The front tower of our display microscope needs a top that carries the dummy eyepiece head. Take the optical axis as datum, y running backward and heights from the plinth's underside.

The tower ends flat at height 182 mm, spanning x ±70 and y −243 to −169. Its upright corners are rounded 13 mm in front and 3 mm at the back. Its top wall is 7 mm thick, with two 4.5 mm holes at x ±54, y −206, reached only from below.

The head is glued to the cap and locates by a recess 50 mm wide and 26 mm high, with 6 mm corners. The recess is centred at y −240.7, height 299, and its axis points forward and 35° upward. Head and eyepieces weigh under 1 kg, acting at about y −295.

The cap shows from all sides and is wiped with 70% ethanol. We need 200 a year.

The load is small: 10 N acting 52 mm ahead of the tower's front edge, held by screws 37 mm behind it, pulls about 7 N on each. Shape matters more than strength, so the cap is polyurethane, vacuum-cast in a soft mould and painted.

Its sides continue the tower's and lean in by 4°. The back edges are rounded 3 mm like the tower's: with the 12 mm of the front edges, a ledge up to 3.7 mm wide would show at each back corner of the seam. The front rises to a sloping face square to the head's axis. The back edges run on over the top without a corner, so the 3 mm rounding follows them down the sides of this face and along its lower edge. On the face a 49.2 × 25.2 mm spigot, 5 mm high, enters the recess with 0.4 mm of play on each side.

A 96 × 58 mm hollow, 100 mm deep with 3° of draft, opens downward. It leaves about 22 mm of material at each side for the 3.6 mm pilot holes, which run 15 mm into the cap for 4.2 mm tapping screws. A groove 1.5 mm high and 1 mm deep runs round the cap 13.5 mm above the seam.

The model, in build123d:

```python
"""Tower cap."""

import math
from build123d import *

CUT, FLIP = Mode.SUBTRACT, Rot(180, 0, 0)
SHEET = 660
SEAM = 182
FOOT_R = 13
FOOT_WALL = 7
TOWER_BACK = -169
BACK_R = 3  # as on the tower's back corners
CAP_SIDE = [(-243, SEAM), (-239, 250, 14), (-262, 269), (-226, 320, 16), (-175, 298, 30), (TOWER_BACK, SEAM)]
CAP_HALF, CAP_LEAN, CAP_LINE = 70, 4, 197
HEAD = Pos(0, -262, 269) * Rot(90 - math.degrees(math.atan2(36, 51)), 0, 0) * Pos(0, 52, 0)  # z runs along the eyepieces
CAP_SCREWS = [Pos(s * 54, -206, SEAM - FOOT_WALL) * FLIP for s in (-1, 1)]
SPIGOT, SPIGOT_AT = (50, 26), Pos(0, -15)


def block(xs, ys, zs, r=0, at=Pos(), mode=Mode.ADD):
    """A box with rounded upright edges; a side is a range, or a width about 0."""
    (x0, x1), (y0, y1) = (sorted(v) if isinstance(v, tuple) else (-v / 2, v / 2) for v in (xs, ys))
    with BuildSketch(Plane(at * Pos((x0 + x1) / 2, (y0 + y1) / 2, zs[0]))) as plan:
        RectangleRounded(x1 - x0, y1 - y0, r) if r else Rectangle(x1 - x0, y1 - y0)
    extrude(plan.sketch, zs[1] - zs[0], mode=mode)


def pocket(xs, ys, zs, r=0, at=Pos()):
    block(xs, ys, zs, r, at, CUT)


def rounds(places, d, z0, z1, mode=Mode.ADD):
    with Locations(*[place * Pos(0, 0, (z0 + z1) / 2) for place in places]):
        Cylinder(d / 2, abs(z1 - z0), mode=mode)


def holes(places, d, z0, z1):
    rounds(places, d, z0, z1, CUT)


def outline(points, plane=Plane.XY):
    """A polygon through (u, v) or (u, v, corner radius)."""
    with BuildSketch(plane) as shape:
        Polygon(*[p[:2] for p in points], align=None)
        for u, v, r in (p for p in points if len(p) == 3):
            fillet(shape.vertices().sort_by_distance((u, v, 0))[0], r)
    return shape.sketch


def leaning(half, z, angle):
    """The side face that stands at x = half at height z and leans inward."""
    return Plane(Pos(half, 0, z) * Rot(0, 90 - angle, 0))


def cap_form(inset):
    with BuildPart() as form:
        with BuildSketch(Plane.YZ):
            add(outline(CAP_SIDE))
            if inset:
                offset(amount=-inset, kind=Kind.INTERSECTION)
        extrude(amount=CAP_HALF)
        split(bisect_by=leaning(CAP_HALF - inset, SEAM, CAP_LEAN), keep=Keep.BOTTOM)
        # A rounding follows its edge to the next corner: the front one up to the sloping face, the back one over the top and around that face
        fillet(form.faces().sort_by(Axis.X)[-1].edges().sort_by(Axis.Z)[1], FOOT_R - 1 - inset)
        fillet(form.faces().sort_by(Axis.Y)[-1].edges().sort_by(Axis.X)[-1], BACK_R - inset)
        mirror(about=Plane.YZ)
    return form.part


outside, under_line = cap_form(0), cap_form(1)
with BuildPart() as part:
    add(outside)
    pocket(SHEET, SHEET, (CAP_LINE - 1.5, CAP_LINE))
    add(under_line)
    block(*(v - 0.8 for v in SPIGOT), (-1, 5), 6, HEAD * SPIGOT_AT)
    with BuildSketch(Plane((0, CAP_SCREWS[0].position.Y, SEAM))):
        RectangleRounded(96, 58, 10)
    extrude(amount=100, taper=3, mode=CUT)
    holes(CAP_SCREWS, 3.6, 0, -22)

result = part.part
```
